50,000 of these wheels a year go into a greased, sealed servo, where each passes 0.50 N m at stall to a hardened pinion fixed in its centre. That pinion has ten teeth of module 0.5 (25°, shift +0.25), turned down to 5.4 mm over the 2.1 mm next to its end face, which is z 0. The wheel is driven at 3.5:1 by another 10-tooth pinion, module 0.4, 25°, shift +0.1, whose axis is 9 mm away and whose teeth run from z 0 to 2.5; a fixed bush face lies at z −0.15, other gears begin at z 2.5, and a 6.5 mm shaft stands 10.75 mm from the wheel's axis.

The ratio gives 35 teeth, 14.72 mm over the tips, which passes the neighbouring shaft with 0.14 mm to spare.

The tooth force is 0.50 / 0.007 = 71 N. On a 2.1 mm face the root sees 71 / (2.1 × 0.4) × 3 = about 255 MPa. Brass C360 yields near 310 MPa, so it survives a stall and stays cheap to cut. A thinner wheel would soon use up that margin, so the face takes the full length of the pinion's turned-down end.

The blank is turned, the centre broached and the teeth hobbed. The hole repeats the pinion's ten teeth, 0.04 mm tight on their tips, so that torque does not rest on friction. A round register, 0.4 mm deep and 0.01 mm tight, centres the pinion before its teeth enter.

The part in CadQuery (millimetres):

```python
"""Third wheel."""

import math
import cadquery as cq


class Gear:
    def __init__(self, module, teeth, angle, shift, backlash):
        self.module = module
        self.teeth = teeth
        self.angle = angle
        self.shift = shift
        self.backlash = backlash


WHEEL_3 = Gear(0.4, 35, 25, -0.1, 0.0)
PINION_3 = Gear(0.5, 10, 25, 0.25, 0.02)
WHEEL_3_B = 2.1
STUB_3_D = 5.4
STUB_GRIP, REGISTER_GRIP, REGISTER_H, REGISTER_LEAD = 0.04, 0.01, 0.4, 0.2


def pitch_d(gear):
    return gear.module * gear.teeth


def base_d(gear):
    return pitch_d(gear) * math.cos(math.radians(gear.angle))


def tip_d(gear):
    return gear.module * (gear.teeth + 2 + 2 * gear.shift)


def root_d(gear):
    return gear.module * (gear.teeth - 2.5 + 2 * gear.shift)


def polar(radius, angle):
    return radius * math.cos(angle), radius * math.sin(angle)


def half_tooth(gear, radius):
    """Half the angle that an involute tooth spans at this radius."""
    involute = lambda a: math.tan(a) - a
    angle, base = math.radians(gear.angle), base_d(gear) / 2
    thickness = gear.module * (math.pi / 2 + 2 * gear.shift * math.tan(angle)) - gear.backlash
    return thickness / pitch_d(gear) + involute(angle) - involute(math.acos(min(base / radius, 1)))


def flank(gear, tip):
    """Root, foot, middle and tip of one flank, as (radius, angle from the tooth's middle); under the base circle it is radial."""
    root = root_d(gear) / 2
    foot = max(root, base_d(gear) / 2)
    return [(r, half_tooth(gear, r)) for r in sorted({root, foot, (foot + tip / 2) / 2, tip / 2})]


def teeth_section(gear):
    """A spur gear's section, with a tooth on +X; its root lies outside the base circle."""
    step = 2 * math.pi / gear.teeth
    (root, at_root), (middle, at_middle), (top, at_top) = flank(gear, tip_d(gear))
    section = cq.Workplane("XY").moveTo(*polar(root, -at_root))
    for k in range(gear.teeth):
        a = k * step
        section = (
            section
            .threePointArc(polar(middle, a - at_middle), polar(top, a - at_top))
            .threePointArc(polar(top, a), polar(top, a + at_top))
            .threePointArc(polar(middle, a + at_middle), polar(root, a + at_root))
            .threePointArc(polar(root, a + step / 2), polar(root, a + step - at_root))
        )
    return section.close()


def socket_points(pinion, stub_d):
    """Corners of the toothed hole that takes a pinion's stub, tight on its tips."""
    side = flank(pinion, stub_d - STUB_GRIP)
    tooth = [(r, -half) for r, half in side] + side[::-1]
    return [polar(r, 2 * math.pi * k / pinion.teeth + half) for k in range(pinion.teeth) for r, half in tooth]


def register(d, mouth):
    """A blind round seat, open upwards, with a lead-in at its mouth."""
    floor = mouth - REGISTER_H
    return (
        cq.Workplane("XZ")
        .polyline([
            (0, mouth),
            (d / 2 + REGISTER_LEAD, mouth),
            (d / 2, mouth - REGISTER_LEAD),
            (d / 2, floor),
            (0, floor),
        ])
        .close()
        .revolve(360, (0, 0, 0), (0, 1, 0))
    )


# The toothed hole for a pinion's stub, under a round register that starts and centres it.
socket = cq.Workplane("XY").polyline(socket_points(PINION_3, STUB_3_D)).close().extrude(WHEEL_3_B)

wheel = (
    teeth_section(WHEEL_3)
    .extrude(WHEEL_3_B)
    .cut(register(STUB_3_D - REGISTER_GRIP, WHEEL_3_B))
    .cut(socket)
)

result = wheel
```
